A ball-screw slide needs its far end closed, with the screw's tail supported there and the carriage stopped in an emergency. We build 1,000 slides a year.

Measure from the channel's end face (y 0, outward positive), its base (z 0) and its centre (x 0):
- Screw axis at z 21; bearing 17 mm outside, 6 mm wide, at y 3 to 9, free to move axially.
- Rubber bumper on the inner face: 20 mm across, with a 16 mm spigot whose 16.9 mm barb snaps behind a 1.2 mm lip. It delivers 2.4 kN in a crash.
- M3 threads in the channel at x ±26.5, z 3.5 and 16; two 3 mm dowels at x ±19, z 3.2, standing out 4 mm.
- Cover seat at z 42.5, ending at y 11, between side lips 59.6 mm apart, with M3 screws at x ±12, y 7. No screw head may pass y 11.
- In a crash, carriage seals reach y 3.8 at x ±11.5 to 22.1, z 8 to 33, with tongues to x ±25.1 at z 12.3.

The bearing bore and the bumper's lip set the thickness: 9.8 mm of 17 mm bore plus a 1.2 mm lip with a 16 mm hole make 11 mm, flush with the cover. The bore runs straight to the outer face, so the bearing goes in last and can slide as the screw grows.

I mill the plate from 6061-T6 bar and anodise it with the bore and the dowel holes masked. The bumper rests on a ring from about 16.6 to 20 mm, so 2.4 kN makes some 25 MPa.

The screw heads sink into notches 4 mm deep, open to the side so that a cutter runs straight in. That leaves 7 mm under each head. Two pockets on the inner face, 4 mm deep with a lobe at the height of the tongues, take the seals. The dowel holes are 3.02 mm and slip over the pins.

The model, in FreeCAD:

```python
"""End plate. Its origin lies on the floor, in the face that meets the channel."""

import math
import FreeCAD as App
import Part
from FreeCAD import Vector

PITCH = {2.5: 0.45, 3: 0.5, 4: 0.7, 5: 0.8}  # ISO coarse threads
CLEAR = {2.5: 2.9, 3: 3.4, 5: 5.5}  # clearance holes
RUN_OUT = 2  # pitches drilled below a thread
DRILL_POINT = 118
LEAD_IN = 0.3
BREAK = 0.3  # edges of faces and holes


def both(*points):
    """Each point (x, ...) and its mirror image in x."""
    return [(side * x, *rest) for x, *rest in points for side in (1, -1)]


AXIS_Z = 21
CHANNEL_L = 500
CHANNEL_W = 60
SIDE_STEP = 0.5
SIDE_X = CHANNEL_W / 2 - SIDE_STEP
END_SCREW_X = 26.5
END_SCREW_Z = (3.5, 16)
END_SCREWS = both(*[(END_SCREW_X, z) for z in END_SCREW_Z])
DOWELS = both((19, 3.2))
DOWEL_D = 3
DOWEL_OUT = 4
DOWEL_SLIP_D = DOWEL_D + 0.02
DOWEL_SPARE = 1.5
RACE_Z = 12.3
HEAD_Z0, HEAD_Z1, HEAD_CHAMFER = 0.5, 42.5, 0.5
LEG_T = 10
END_T = 11
NOTCH_W, NOTCH_DEPTH = 6.5, 4  # room for the heads of the end plate's screws
FAR_SEAT_D = 17  # H7 for a 606 bearing
CATCH_D, CATCH_T = 16, 1.2  # the lip behind which a bumper snaps
POCKET_X0, POCKET_X1, POCKET_Z0, POCKET_Z1 = 11, 22.7, 7.3, 33.7  # room for the end seals when a bumper gives
POCKET_DEPTH, POCKET_R, POCKET_LOBE_X = 4, 2.5, 22.9
COVER_Y0 = -LEG_T
COVER_Y1 = CHANNEL_L + END_T
BAND_X = 12
COVER_SCREW_IN = 4
COVER_THREAD = 6.5
COVER_SCREWS = both((BAND_X, COVER_Y0 + COVER_SCREW_IN), (BAND_X, COVER_Y1 - COVER_SCREW_IN))
AHEAD = Vector(0, 1, 0)
BACK = Vector(0, -1, 0)
UP = Vector(0, 0, 1)


def section(y, start, *steps):
    """A face across the slide at y, drawn in x and z. A step holds a line's end, or an arc's middle and end."""
    edges, last = [], Vector(start[0], y, start[1])
    for step in steps:
        points = [Vector(x, y, z) for x, z in step]
        if len(points) == 1:
            edges.append(Part.LineSegment(last, points[0]).toShape())
        else:
            edges.append(Part.Arc(last, *points).toShape())
        last = points[-1]
    return Part.Face(Part.Wire(edges))


def facing(way, body, points):
    """Copies of a body at the points, with its z pointing the given way."""
    turn = App.Rotation(UP, way)
    return [body.transformed(App.Placement(Vector(*point), turn).toMatrix()) for point in points]


def at_y(y, points):
    return [(x, y, z) for x, z in points]


def mirrored(half):
    """A closed outline from its right half."""
    return [*half, *[(-x, z) for x, z in reversed(half)]]


def turned(profile):
    """A solid of revolution from (radius, place along the axis)."""
    points = [Vector(r, 0, z) for r, z in profile]
    face = Part.Face(Part.makePolygon(points + points[:1]))
    return face.revolve(Vector(0, 0, 0), UP, 360)


def point_of(d):
    return d / 2 / math.tan(math.radians(DRILL_POINT / 2))


def reamed(d, depth):
    """A dowel's blind hole below z = 0, with its mouth broken."""
    return turned([(0, 0), (0, -depth - point_of(d)), (d / 2, -depth), (d / 2, -BREAK), (d / 2 + BREAK, 0)])


def tapped(d, thread):
    """What spot drill, drill and tap take away below z = 0."""
    core, depth = d - PITCH[d], thread + RUN_OUT * PITCH[d]
    return turned([(0, 0), (0, -depth - point_of(core)), (core / 2, -depth), (core / 2, -thread), (d / 2, -thread), (d / 2, -BREAK), (d / 2 + BREAK, 0)])


def bored(d, depth):
    """A bore below z = 0, with a lead-in."""
    return turned([(0, 0), (0, -depth), (d / 2, -depth), (d / 2, -LEAD_IN), (d / 2 + LEAD_IN, 0)])


def seal_pocket():
    """The right one of the pockets that the carriage's seals and their tongues dip into."""
    x0, x1, z0, z1, r = POCKET_X0, POCKET_X1, POCKET_Z0, POCKET_Z1, POCKET_R
    k = r * (1 - math.sqrt(0.5))  # from a corner's sides to the middle of its arc
    face = section(
        0,
        (x0 + r, z0),
        [(x1 - r, z0)],
        [(x1 - k, z0 + k), (x1, z0 + r)],
        [(POCKET_LOBE_X, RACE_Z - r)],
        [(POCKET_LOBE_X + r, RACE_Z), (POCKET_LOBE_X, RACE_Z + r)],
        [(x1, RACE_Z + r)],
        [(x1, z1 - r)],
        [(x1 - k, z1 - k), (x1 - r, z1)],
        [(x0 + r, z1)],
        [(x0 + k, z1 - k), (x0, z1 - r)],
        [(x0, z0 + r)],
        [(x0 + k, z0 + k), (x0 + r, z0)],
    )
    return face.extrude(AHEAD * POCKET_DEPTH)


def screw_notches():
    """The notches on the right for the screw heads; the lower one opens the corner."""
    r = NOTCH_W / 2
    x0, x1, x2 = END_SCREW_X - r, END_SCREW_X, END_SCREW_X + NOTCH_W
    low, high = END_SCREW_Z
    corner = section(
        END_T,
        (x0, low - NOTCH_W),
        [(x0, low)],
        [(x1 - r * math.sqrt(0.5), low + r * math.sqrt(0.5)), (x1, low + r)],
        [(x2, low + r)],
        [(x2, low - NOTCH_W)],
        [(x0, low - NOTCH_W)],
    )
    slot = section(
        END_T,
        (x2, high - r),
        [(x1, high - r)],
        [(x0, high), (x1, high + r)],
        [(x2, high + r)],
        [(x2, high - r)],
    )
    return [face.extrude(BACK * NOTCH_DEPTH) for face in (corner, slot)]


HEAD_OUTLINE = mirrored([(SIDE_X - HEAD_CHAMFER, HEAD_Z0), (SIDE_X, HEAD_Z0 + HEAD_CHAMFER), (SIDE_X, HEAD_Z1 - HEAD_CHAMFER), (SIDE_X - HEAD_CHAMFER, HEAD_Z1)])

outline = [Vector(*point) for point in at_y(0, HEAD_OUTLINE)]
plate = Part.Face(Part.makePolygon(outline + outline[:1])).extrude(AHEAD * END_T)
# the edges of the front and back faces
plate = plate.makeChamfer(BREAK, [e for e in plate.Edges if abs(e.CenterOfMass.y - END_T / 2) > END_T / 4])

tools = []
for tool in [*screw_notches(), seal_pocket()]:
    tools += [tool, tool.mirror(Vector(0, 0, 0), Vector(1, 0, 0))]
tools += facing(BACK, bored(CATCH_D, END_T), [(0, 0, AXIS_Z)])
tools += facing(AHEAD, bored(FAR_SEAT_D, END_T - CATCH_T), [(0, END_T, AXIS_Z)])
tools += facing(BACK, bored(CLEAR[3], END_T), at_y(0, END_SCREWS))
tools += facing(BACK, reamed(DOWEL_SLIP_D, DOWEL_OUT + DOWEL_SPARE), at_y(0, DOWELS))
tools += facing(UP, tapped(3, COVER_THREAD), [(x, y - CHANNEL_L, HEAD_Z1) for x, y in COVER_SCREWS[2:]])
for tool in tools:
    plate = plate.cut(tool)

result = plate
Part.show(result)
```
